A processor cooler is pulled down at its four corners by sprung screws. This part carries their force to the cooler's base. Datum: centre of the processor lid, z up.

- Base: flat top at z = 13, reaching x = ±17.75 and y = ±28; beyond that it slopes to about z = 5 at y = ±35.5. M3 screws at (±9, ±16) and (±9, 0).
- A bar 10.6 mm wide stands on this part along the x axis, held by the two inner screws.
- Corner screws: 5 mm shanks at (±25, ±52). Their 8 mm springs sit at z = 3.5 and push down with 58 N each. A 9 mm clip stops each screw from below.
- Obstacles: 6 mm pipes at y = ±31.4 turn upwards from x = ±16 on an 18 mm radius, to legs at (±34, ±34.3).
- Indoor air, up to 40 °C at the inlet.
- 20,000 a year.

The spring seats lie 9.5 mm below the base's top and far outside the base, so the part is a plate with four arms bent down to level feet. One thickness throughout lets a progressive die make it in a strip.

The load case is 58 N about 24 mm beyond the base's edge. On an arm root 19.5 mm wide and 1.5 mm thick that is 58 × 24 / 7.3 = 190 MPa. S355 carries it with nearly a factor of two and needs no hardening. Nickel plating protects it.

The arms run out at 53° to the x axis and drop at 35°. They narrow to 13 mm at the feet, because at full width they would run into the outermost pipes. Bends have a 2.25 mm inside radius, 1.5 times the sheet.

Holes are 5.3 mm for the 5 mm shanks and 3.4 mm for the M3 screws. The feet's corners are rounded to 2.5 mm.

The model, in CadQuery:

```python
"""Bracket."""

from math import cos, radians, sin, tan
import cadquery as cq

BASE_H = 13
BRACKET_SCREWS = [(x, y) for x in (-9, 9) for y in (-16, 16)]  # into the base, between its grooves for the heat pipes
BAR_SCREWS = [(-9, 0), (9, 0)]
M3_CLEAR = 3.4
SHEET = 1.5
BEND_R = 1.5 * SHEET
PLATE_TOP, FOOT_TOP = BASE_H + SHEET, 3.5
ARM_ANGLE, ARM_SLOPE = 37, 35
ARM_ROOT_U, ARM_TIP_U = 35.5, 62
ARM_FOOT_U = ARM_ROOT_U + (PLATE_TOP - FOOT_TOP) / tan(radians(ARM_SLOPE))
ARM_INNER_V, ARM_ROOT_V, ARM_FOOT_V = -17.5, 2, -4.5
FOOT_R = 2.5
CORNER_X = 25
CORNER_Y = 52
CORNERS = [(x, y) for x in (-CORNER_X, CORNER_X) for y in (-CORNER_Y, CORNER_Y)]
SHANK_HOLE = 5.3


def polar(r, angle):
    return r * cos(radians(angle)), r * sin(radians(angle))


def from_quarter(points):
    """A whole outline from its +x, +y quarter, which runs from the x axis to the y axis."""
    half = points + [(-x, y) for x, y in reversed(points)]
    return list(dict.fromkeys(half + [(-x, -y) for x, y in half]))


ARM = cq.Plane((0, 0, 0), xDir=(*polar(1, ARM_ANGLE - 90), 0), normal=(0, 0, 1))  # the front right arm: x is u, y is v
ARM_KNEE = (BEND_R + SHEET) * tan(radians(ARM_SLOPE / 2))  # from a bend's corner to where it begins


def arm_outline(root, foot, tip):
    """An arm in u and v, from the start of its upper bend."""
    return [(root, ARM_INNER_V), (tip, ARM_INNER_V), (tip, ARM_FOOT_V), (foot, ARM_FOOT_V), (root, ARM_ROOT_V)]


def plate_outline():
    inner, outer = (ARM.toWorldCoords((ARM_ROOT_U - ARM_KNEE, v, 0)) for v in (ARM_INNER_V, ARM_ROOT_V))
    return from_quarter([(outer.x, -outer.y), (inner.x, -inner.y)])


def bend_edge(u, z):
    return cq.selectors.NearestToPointSelector((u, 0, z))


root = ARM_ROOT_U - ARM_KNEE
offset_u = SHEET * tan(radians(ARM_SLOPE / 2))  # from a bend's upper corner to its lower one
under_root, under_foot = ARM_ROOT_U - offset_u, ARM_FOOT_U - offset_u

# The bent strip, in u, v and z
strip = (
    cq.Workplane("XZ", origin=(0, ARM_TIP_U, 0))
    .polyline([
        (root - 1, PLATE_TOP), (ARM_ROOT_U, PLATE_TOP),
        (ARM_FOOT_U, FOOT_TOP), (ARM_TIP_U + 1, FOOT_TOP),
        (ARM_TIP_U + 1, FOOT_TOP - SHEET), (under_foot, FOOT_TOP - SHEET),
        (under_root, PLATE_TOP - SHEET), (root - 1, PLATE_TOP - SHEET),
    ])
    .close()
    .extrude(2 * ARM_TIP_U)
    .edges(bend_edge(ARM_ROOT_U, PLATE_TOP) + bend_edge(under_foot, FOOT_TOP - SHEET))
    .fillet(BEND_R + SHEET)
    .edges(bend_edge(under_root, PLATE_TOP - SHEET) + bend_edge(ARM_FOOT_U, FOOT_TOP))
    .fillet(BEND_R)
)

# Cut to the arm's outline
arm = (
    cq.Workplane("XY")
    .polyline(arm_outline(root, ARM_FOOT_U, ARM_TIP_U))
    .close()
    .extrude(PLATE_TOP + 1)
    .edges("|Z")
    .edges(">X")
    .fillet(FOOT_R)
    .intersect(strip)
)
arms = (
    cq.Workplane(obj=arm.val().moved(cq.Location(ARM)))
    .mirror("YZ", union=True)
    .mirror("XZ", union=True)
)

screw_holes = (
    cq.Workplane("XY")
    .pushPoints(BRACKET_SCREWS + BAR_SCREWS)
    .circle(M3_CLEAR / 2)
    .extrude(PLATE_TOP + 1)
)
shank_holes = (
    cq.Workplane("XY")
    .pushPoints(CORNERS)
    .circle(SHANK_HOLE / 2)
    .extrude(PLATE_TOP + 1)
)

result = (
    cq.Workplane("XY", origin=(0, 0, BASE_H))
    .polyline(plate_outline())
    .close()
    .extrude(SHEET)
    .union(arms)
    .cut(screw_holes)
    .cut(shank_holes)
)
```
